- Job: lag the rear face of an incubator's air box, around its service panel. The air inside is at 5 to 60 °C, the room at 20 to 25 °C.
- The face measures 504 × 206 mm. Its centre is the datum; x is to the right seen from behind, z up.
- Pads on the box's other sides end flush with this face: 6 mm thick at the ends, 10 mm above and below.
- The service panel is a cross of 496 × 124 and 256 × 192 mm, centred, and must come off alone.
- Passing through: 6.35 mm copper pipes at (−170, 75) and (−165, −75); a 12 mm sensor head at (160, −80); 25 mm grommet lips at (±215, −82).
- The pipes are brazed 60 mm behind the face with the lagging in place. Foam wraps 24 mm across are then fitted round them.
- A board tray stands 38 mm behind the face.
- Yearly need: 400.

A flat pad with many openings suits a steel-rule die: one stroke cuts the outline and every hole, and the die is cheap. The pad is foam, 10 mm thick, and is glued on.

It measures 516 × 226 mm, larger than the face, so that it also covers the rear edges of the neighbouring pads and leaves no bare metal at the corners. With 60 °C inside and 20 °C outside, its 0.036 m² pass at most 0.04 × 0.036 × 40 / 0.010 = 5.8 W. The tray still has 28 mm of air in front of it.

The middle is cut out to the service panel's own outline, so the panel comes away without tearing the lagging. This leaves strips only 10 mm wide at the ends, which the glue supports.

The pipe holes are 18 mm, which keeps the foam almost 6 mm from copper that is hot from brazing. The 24 mm wraps cover these holes afterwards. Sensor and grommets need no such room and get 0.5 mm all round.

The model, in build123d:

```python
"""Rear insulation. The centre of the air box's rear face lies at (0, 100, 402); the rear is toward -y, and z is up."""

from build123d import *

GROMMET_HOLE = 19
AIR_Z, AIR_HALF, AIR_HIGH, AIR_BACK = 402, 252, 206, 100
FOAM_T = 10
END_FOAM_T = 6
SERVICE_WINDOW = [(224, 160), (464, 92)]
SERVICE_LAP = 16
PROBE_AT = (160, 322)
AIR_GROMMETS = [(s * 215, 320) for s in (-1, 1)]
TUBE_D = 7.938
TUBE_PITCH = 30
TUBE_Z = [TUBE_PITCH * (k - 2.5) for k in range(6)]
SUCTION_X = -170
CAPILLARY_D = 2.2
BRAZE_ROOM = 18  # keeps the foam off the elbows while their ends are brazed; the wraps then close the holes
FEED_X = SUCTION_X + (TUBE_D + CAPILLARY_D) / 2  # the capillary is soldered along the suction line
EVAP_IN = AIR_Z + TUBE_Z[0]
EVAP_OUT = AIR_Z + TUBE_Z[-1]
AIR_PORTS = [((SUCTION_X, EVAP_OUT), 9, BRAZE_ROOM), ((FEED_X, EVAP_IN), 9, BRAZE_ROOM), (PROBE_AT, 8.7, 13), *[(q, GROMMET_HOLE, 26) for q in AIR_GROMMETS]]  # place, hole in the sheet, hole in its insulation


def at_y(y):
    """Looks toward the rear."""
    return Plane.XZ.offset(-y)


def holes(plane, points, d, depth):
    """Cuts holes that reach depth to both sides of plane."""
    with Locations(*[plane * Pos(*p) for p in points]):
        Cylinder(d / 2, 2 * depth, mode=Mode.SUBTRACT)


def service_outline(lap):
    with BuildSketch() as cross, Locations((0, AIR_Z)):
        for wide, high in SERVICE_WINDOW:
            RectangleRounded(wide + 2 * lap, high + 2 * lap, 5)
    return cross.sketch


cross = service_outline(SERVICE_LAP)
with BuildPart() as p:
    with BuildSketch(at_y(AIR_BACK)), Locations((0, AIR_Z)):
        Rectangle(2 * (AIR_HALF + END_FOAM_T), AIR_HIGH + 2 * FOAM_T)
    extrude(amount=FOAM_T)
    extrude(at_y(AIR_BACK) * cross, FOAM_T, mode=Mode.SUBTRACT)
    for place, _, d in AIR_PORTS:
        holes(at_y(AIR_BACK), [place], d, FOAM_T)

result = p.part
```
